Where a robot's upper arm meets its shoulder, twelve countersunk M5 screws sit in a ring. We want them covered by something that a fitter can take off and put back by hand.

The screws lie in a groove Ø114.6 and 17.5 mm wide, their heads 0.3 mm below its floor. On both sides the arm is Ø117, and the cover should be flush with it. The cover must pass over one of these shoulders on its way in. It carries no load, but must stay put while the arm swings and stand workshop air, wiping and years of light. One per arm, 1,200 arms a year.

A cover that comes off without tools and needs no screws of its own has to stretch, so this is a plain silicone band. Silicone keeps its stretch and colour in light and air.

The bore is 113.5 mm, 1% under the groove's floor, and that tension holds the band in place. The two shoulders stop it from wandering sideways. To get over a shoulder it must stretch from 113.5 to 117 mm, about 3%, which a hand does easily. As a closed ring it is best slipped onto the upper arm before the elbow is fitted to the far end; to bare the screws later, the fitter rolls it aside onto the slimmer part of the arm. A new band can still be worked on from the tool end of the finished arm: the tightest place, aslant over the elbow and its cap, is roughly 390 mm round against the bore's 356 mm, which takes some 10% of stretch.

It is 17.5 mm wide to fill the groove. The outside is moulded at 115.9 mm, which makes the wall 1.2 mm, as thick as the groove is deep; stretched onto the arm, it comes to 117 mm and lies flush. Moulded at 117 mm round the same bore, the wall would be 1.8 mm and the band would stand almost 0.6 mm proud. The inside is smooth, because the screw heads already lie below the groove's floor. I press it in a simple two-part mould: a ring without ribs or undercuts needs nothing more, and the tool stays cheap for 1,200 a year.

The part in CadQuery (millimetres):

```python
"""Large band."""

import cadquery as cq

RUBBER = 1.2  # rings and bands
STRETCH = 0.01  # of bands and seam rings, which lie between two shoulders; the band is drawn free, as moulded
BAND_WIDTH = 17.5

radius = 58.5

bore = (radius - RUBBER) * (1 - STRETCH)

# stretched into its groove, it comes flush with the arm
result = cq.Workplane("XY").circle(bore + RUBBER).circle(bore).extrude(BAND_WIDTH)
```
